- Grip of a cabinet key, turned between thumb and finger, sometimes gloved, with up to 0.5 N m. It also hangs on a key ring.
- Datum: the blade's shoulder, x toward the lock; mm.
- Blade: 2 thick. Its bow is a disc of R10.2 centred at x −15, with two 3 mm holes at x −13, y ±5.2. The bow is open from x −17.4 outward over a height of 11.4.
- The neck, 9.4 high, runs from the bow to the shoulder.
- Lock face: at x −1.85 with the key fully in; the head must not touch it.
- No added fasteners, and the head may not work loose on the blade.
- 50,000 a year.

Moulding the head directly over the finished blade answers the demand for a grip that cannot work loose: PA6-GF30 flows through the bow's two holes and locks there. The glass fill keeps the thin skin stiff.

The head is 22.8 mm across with four short flats, which makes 0.5 N m a light turn, about 22 N at each edge. It is 4.8 mm thick, leaving 1.4 mm of plastic on each side of the brass. It ends at x −3.6, so 1.75 mm stays free in front of the lock.

Both faces have a field sunk 0.15 mm inside a smooth 1 mm border, filled with pits 0.3 mm deep for grip. They are shallow enough to keep about 0.95 mm over the metal, and their sloping sides release from the mould.

The ring slot, 4.8 x 9 mm, lies where the bow is open. The ring therefore runs in plastic, with 3 mm left outside it.

CAD program (FreeCAD, mm):

```python
"""Key head."""

import math

import FreeCAD as App
import Part
from FreeCAD import Vector

PLAY = 0.1
BLADE_T, NECK_L, NECK_H = 2, 3.6, 9.4
BOW_W, BOW_R, BOW_T, BORDER = 22.8, 12.3, 4.8, 1
BOW_X = -NECK_L - BOW_W / 2
BOW_HOLES = [(BOW_X + 2, y) for y in (-5.2, 5.2)]
RING_SLOT_W, RING_SLOT_L, RING_SLOT_X = 4.8, 9, BOW_X - 6
PIT, PIT_PITCH, PIT_DEPTH, FIELD_DEPTH = 0.85, 1.8, 0.3, 0.15


def key_blank():
    gap_w, gap_l = RING_SLOT_W + 6.4, RING_SLOT_L + 2.4
    ring_gap = Part.makeBox(gap_w, gap_l, 2 * BLADE_T,
                            Vector(RING_SLOT_X - 2 - gap_w / 2, -gap_l / 2, -BLADE_T))
    ring_gap = ring_gap.makeFillet(3, [e for e in ring_gap.Edges if e.BoundBox.ZLength > BLADE_T])

    # bow, with holes that key the head
    bow = Part.makeCylinder(BOW_W / 2 - 1.2, BLADE_T, Vector(BOW_X, 0, -BLADE_T / 2)).cut(ring_gap)
    bow = bow.makeFillet(0.8, [e for e in bow.Edges if e.BoundBox.XMax < RING_SLOT_X - 2])
    for x, y in BOW_HOLES:
        bow = bow.cut(Part.makeCylinder(1.5, 2 * BLADE_T, Vector(x, y, -BLADE_T)))

    neck = Part.makeBox(NECK_L + 4, NECK_H, BLADE_T, Vector(-(NECK_L + 4), -NECK_H / 2, -BLADE_T / 2))
    return bow.fuse(neck)


def outline(arcs, z, draft):
    """Closed wire of arcs (x, y, radius, start, end) joined by lines, drawn in by draft."""
    curves = [Part.makeCircle(radius - draft, Vector(x, y, z), Vector(0, 0, 1), start, end)
              for x, y, radius, start, end in arcs]
    edges = []
    for curve, following in zip(curves, curves[1:] + curves[:1]):
        edges.append(curve)
        p = curve.valueAt(curve.LastParameter)
        q = following.valueAt(following.FirstParameter)
        if p.distanceToPoint(q) > 1e-5:
            edges.append(Part.makeLine(p, q))
    return Part.Wire(edges)


def head_outline(inset, z, draft=0):
    """Circle cut off by a square, with rounded corners."""
    corner = 1.5
    reach = BOW_R - inset - corner
    angle = math.degrees(math.acos((BOW_W / 2 - inset - corner) / reach))
    arcs = []
    for turn in (0, 90, 180, 270):
        a, b = turn + angle, turn + 90 - angle
        arcs += [
            (BOW_X + reach * math.cos(math.radians(a)), reach * math.sin(math.radians(a)), corner, turn, a),
            (BOW_X, 0, BOW_R - inset, a, b),
            (BOW_X + reach * math.cos(math.radians(b)), reach * math.sin(math.radians(b)), corner, b, turn + 90),
        ]
    return outline(arcs, z, draft)


def ring_slot_outline(z, draft=0):
    corner = 2
    x, y = RING_SLOT_W / 2 - corner, RING_SLOT_L / 2 - corner
    return outline([
        (RING_SLOT_X + x, y, corner, 0, 90),
        (RING_SLOT_X - x, y, corner, 90, 180),
        (RING_SLOT_X - x, -y, corner, 180, 270),
        (RING_SLOT_X + x, -y, corner, 270, 360),
    ], z, draft)


def square(side, z):
    s = side / 2
    return Part.makePolygon([Vector(-s, -s, z), Vector(s, -s, z), Vector(s, s, z),
                             Vector(-s, s, z), Vector(-s, -s, z)])


inner = BOW_W / 2 - BORDER - PIT / 2
steps = [i * PIT_PITCH / 2 for i in range(-11, 12)]
pits = [(x, y) for i, x in enumerate(steps) for j, y in enumerate(steps) if (i + j) % 2 == 0
        and max(abs(x), abs(y)) < inner and math.hypot(x, y) < BOW_R - BORDER - PIT * 0.75
        and (abs(BOW_X + x - RING_SLOT_X) > (RING_SLOT_W + PIT) / 2 + PLAY or abs(y) > (RING_SLOT_L + PIT) / 2 + PLAY)]

top = BOW_T / 2
draft = top * math.tan(math.radians(3))

# sunk field inside a smooth border
field = Part.Face(head_outline(BORDER, top)).extrude(Vector(0, 0, -FIELD_DEPTH))
ring_slot = Part.makeLoft([ring_slot_outline(0, draft), ring_slot_outline(top)], True, True)
floor = top - FIELD_DEPTH
pit = Part.makeLoft([
    square(PIT - 2 * PIT_DEPTH * math.tan(math.radians(30)), floor - PIT_DEPTH),
    square(PIT, floor),
], True, True)
grip = Part.makeCompound([pit.translated(Vector(BOW_X + x, y, 0)) for x, y in pits])

head = Part.makeLoft([head_outline(0, 0), head_outline(0, top, draft)], True, True)
head = head.makeFillet(0.4, [e for e in head.Edges if e.BoundBox.ZMin > top - 0.01])
head = head.cut(field).cut(ring_slot).cut(grip)
head = head.fuse(head.mirror(Vector(0, 0, 0), Vector(0, 0, 1)))
head = head.cut(key_blank()).removeSplitter()

result = head
Part.show(result)
```
